- Release lever of a drop-out fuse. The fuse's taut copper tail holds it down; when the fuse melts, it springs up 75°, pulls the tail out and unlatches the holder.
- Datum: its 5 mm pivot pin; x along the link that carries it, z away from the insulator.
- It works between cheeks 23 mm apart.
- Latch: a round bar on the holder, 22 mm long, 4.5 mm thick at its middle and 3.9 mm at its ends, centred at x 19, z -6.2. It pushes toward +z with about 125 N (2.5 Nm on a 20 mm arm) and must be held until the tail lets go.
- Tail: bare rope, 7 mm across. It leaves an 18 mm bore centred at x 23.5, z 27.3, whose axis dips 22.7° toward +x. It must bend back toward the pin without rubbing on the bore's lip, and pass through the lever.
- A separate spring turns the lever.
- Stops on the link: a rounded ledge from cheek to cheek, its top at x 5.5, z -5.6, bears the lever while it is latched; a face 5.6 mm from the pin's axis stops it at 75°.
- Rain and dirt, years without movement. 20,000 a year.

After years in the rain this lever has to move once, at once. Stainless steel needs no coating that could wear off at the pin or under the rope. It is 1.5 mm strip, and one progressive die pierces, folds and curls it.

Two arms, 21.5 mm over the outside, leave 0.75 mm to each cheek and 18.5 mm between them for the rope. The pin holes are 5.3 mm, for a free fit on 5 mm.

The cross bar curls up into a shoe 14 mm wide, twice the rope, with an outside radius of 8 mm. The rope makes most of its bend on the strip's smooth face. The shoe's tip stands 6.1 mm from the bore's axis, where the lip is at 9 mm, so the rope stays about 2.9 mm off the lip.

Each arm ends in a toe that lies on the latch bar at a slope of 40°. The bar's push therefore always tries to turn the lever open, on an arm of about 11 mm. Only the tail prevents it.

The model, in build123d:

```python
"""Flipper: the release lever.

The origin is on the pin's axis, but x runs along the lever, 38° up from the link's x when latched.
FLIPPER_AT (the pin) and TONGUE (the latch bar) are measured along the link, from the link's own origin.
"""

from math import cos, radians, sin
from build123d import *

FLIPPER_PIN_D = 5
FLIPPER_AT = Vector(15, 0, 3)
FLIPPER_L = 23.5
FLIPPER_W = 21.5
FLIPPER_T = 1.5
FLIPPER_EAR = 5.6
FLIPPER_RISE = 38
FLIPPER_BAR, SHOE_W, SHOE_R, SHOE_CURL = 8, 14, 8, 135  # the bar curls up into a shoe, which holds the tail off the tube's lip
TONGUE, TONGUE_D, TOE_SLOPE = Vector(34, -3.2), 4.5, 40  # the latch bar, and the slope at which the toes lie on it
FRONT = Rot(90, 0, 0)


def polar(length, angle):
    return Vector(length * cos(radians(angle)), length * sin(radians(angle)))


def bent(path, t, *radii):
    """Section of a strip along its middle line, with one inside radius or one for each bend."""
    middle = [r + t / 2 for r in radii]
    with BuildSketch() as section:
        with BuildLine():
            FilletPolyline(path, radius=middle if len(middle) > 1 else middle[0])
        trace(line_width=t)
    return section.sketch


def rounded(*corners):
    """Polygon through corners (x, y, radius)."""
    with BuildSketch() as outline:
        Polygon([c[:2] for c in corners])
        for x, y, radius in corners:
            if radius:
                fillet(outline.vertices().sort_by_distance((x, y, 0))[0], radius)
    return outline.sketch


side, bar, ear = (FLIPPER_W - FLIPPER_T) / 2, FLIPPER_L - SHOE_R + FLIPPER_T / 2, FLIPPER_EAR
root, slope = bar - 2 * FLIPPER_T, TOE_SLOPE - FLIPPER_RISE
tongue = (TONGUE - (FLIPPER_AT.X, FLIPPER_AT.Z)).rotate(Axis.Z, -FLIPPER_RISE)
touch = tongue + polar(TONGUE_D / 2 - 0.22, slope + 90)
sole, toe, heel = touch - polar(1.5, slope), touch + polar(3.8, slope), polar(ear, -90 - FLIPPER_RISE)
with BuildPart() as flipper:
    with BuildSketch():
        add(bent([(-FLIPPER_L, -side), (bar, -side), (bar, side), (-FLIPPER_L, side)], FLIPPER_T, FLIPPER_T))
    extrude(amount=FLIPPER_L, both=True)
    with BuildSketch(Plane.XZ):
        add(rounded((0, ear, 0), (heel.X, heel.Y, 0), (sole.X, sole.Y, 1), (toe.X, toe.Y, 1.5), (root - 2, -FLIPPER_BAR, 0.8),
                    (FLIPPER_L, -FLIPPER_BAR, 0), (FLIPPER_L, 0, 0), (root - 1, 0, 0.8), (root - 3, ear, 3)))
        Circle(ear)
    extrude(amount=FLIPPER_W, both=True, mode=Mode.INTERSECT)
    with BuildSketch(), Locations((bar, 0)):
        Rectangle(FLIPPER_T, SHOE_W)
    revolve(axis=Axis((FLIPPER_L, 0, 0), (0, 1, 0)), revolution_arc=SHOE_CURL)
    with Locations(FRONT):
        Hole((FLIPPER_PIN_D + 0.3) / 2)

result = flipper.part
```
